A robot's power switch sits on a circuit board just inside its round wall, out of a finger's reach. We need the piece that a fingertip pushes sideways from outside.

Radii are from the robot's upright axis, heights from the board's top face. The wall runs from radius 69.5 to 71.5. Its notch is 7.5 mm wide, has its sill at −0.2 and is closed by the upper shell at 3.9. The board reaches out to radius 68.6. The switch's body ends at radius 67.6. Its knob is 1.3 mm wide, stands at heights 0.25 to 1.25, reaches radius 69.15 and moves 0.75 mm to each side of the notch's middle.

The notch must stay covered at both ends of travel, since hair and crumbs are about. The piece drops in from above before the upper shell goes on. 50,000 a year.

Two flanges joined by a neck straddle the wall, so the notch itself guides the piece and no fastener is needed. It is moulded in ABS, with its draft along the height, the way it drops in.

The flanges are 10 mm wide. Pushed 0.75 mm aside, they still overlap the 7.5 mm notch by about 0.4 mm. The neck is 5 mm wide, which leaves 1.2 mm at each side, so the switch and not the wall ends the travel. The neck and the inner flange are 3.6 mm high and drawn 0.1 mm above the board, which leaves them 0.2 mm of air under the upper shell.

An outer flange of that height would leave a slit of 0.2 mm open above it and one of 0.3 mm below, enough for a hair. So it reaches 0.5 mm past the notch both ways, from height −0.7 to 4.4. It hangs outside the ball, so the piece still drops in from above, and the upper shell then comes down behind the flange with 0.15 mm to spare. The flange's foot, below the neck, is drafted downward, to leave the mould's lower half.

The inner flange starts at radius 67.8, just clear of the switch's body. A slot about 1.4 mm wide runs through its full height, so it slips down over the knob and grips it 1.35 mm deep. Outside, a 1.6 mm wide ridge stands 2 mm proud of the ball for the fingertip, with edges rounded by 0.3 mm.

CAD program (build123d, mm):

```python
"""Switch slider. Straddles the wall in the switch's notch; its fork takes the switch's knob.

y is the radius from the robot's axis; z is from the underside of the neck, 0.1 mm above the board's top face.
"""

from math import radians, tan
from build123d import *

DRAFT = 1
DEEP_DRAFT = 0.6
WALL = 2
LEAD_IN = 0.3
SLIP = 0.15  # clearance on each side between mouldings
BALL_R = 71.5
ROOM_R = BALL_R - WALL
PORT_RADII = {"card": 60.8, "usb": 62.6, "switch": 66, "status": 66, "left eye": 65.5, "right eye": 65.5}  # of the parts behind the wall's notches; the knob's tip is measured from the switch's
KNOB_W = 1.3
KNOB_TIP = 3.15
SLIDER_W, SLIDER_NECK_W, SLIDER_H, SLIDER_FLANGE_T, SLIDER_GRIP_W, SLIDER_GRIP_H = 10, 5, 3.6, 1.2, 1.6, 0.7
SLIDER_COVER = (-0.8, 4.3)  # lower and upper end of the outer flange, each 0.5 mm past the notch


def drafted_rib(xs, ys, root, tip, draft=DRAFT, corner=0):
    """A drafted rib or pocket from the level root to the level tip, spanning xs and ys at its tip."""
    height, middle = abs(tip - root), (sum(xs) / 2, sum(ys) / 2)
    grow = height * tan(radians(draft))
    width, length = abs(xs[1] - xs[0]) + 2 * grow, abs(ys[1] - ys[0]) + 2 * grow
    with BuildPart() as rib:
        foot = Plane((*middle, root), x_dir=(1, 0, 0), z_dir=(0, 0, tip - root))
        if corner:
            with BuildSketch(foot):
                RectangleRounded(width, length, corner + grow)
            extrude(amount=height, taper=draft)
        else:
            with Locations(foot.location * Rot(90, 0, 0)):
                Wedge(width, height, length, grow, grow, width - grow, length - grow, align=(Align.CENTER, Align.MIN, Align.CENTER))
    return rib.part


inside, outside = ROOM_R - 0.5, BALL_R + SLIP
with BuildPart() as slider:
    for width, span, top in ((SLIDER_W, (inside - SLIDER_FLANGE_T, inside), SLIDER_H), (SLIDER_NECK_W, (inside - 0.5, outside + 0.5), SLIDER_H),
                             (SLIDER_W, (outside, outside + SLIDER_FLANGE_T), SLIDER_COVER[1]),
                             (SLIDER_GRIP_W, (outside + 0.1, outside + SLIDER_FLANGE_T + SLIDER_GRIP_H), SLIDER_COVER[1])):
        add(drafted_rib((-width / 2, width / 2), span, 0, top, DEEP_DRAFT))
    fillet(slider.edges().filter_by(lambda e: e.center().Y > outside + SLIDER_FLANGE_T / 2 and 0.1 < e.center().Z < SLIDER_H - 0.1), LEAD_IN)
    # The outer flange's foot covers the notch's sill; it is drafted downward
    add(drafted_rib((-SLIDER_W / 2, SLIDER_W / 2), (outside, outside + SLIDER_FLANGE_T), 0, SLIDER_COVER[0], DEEP_DRAFT, LEAD_IN))
    add(drafted_rib((-KNOB_W / 2 - 0.02, KNOB_W / 2 + 0.02), (PORT_RADII["switch"], PORT_RADII["switch"] + KNOB_TIP + 0.3), 0, SLIDER_H, DEEP_DRAFT), mode=Mode.SUBTRACT)

result = slider.part
```
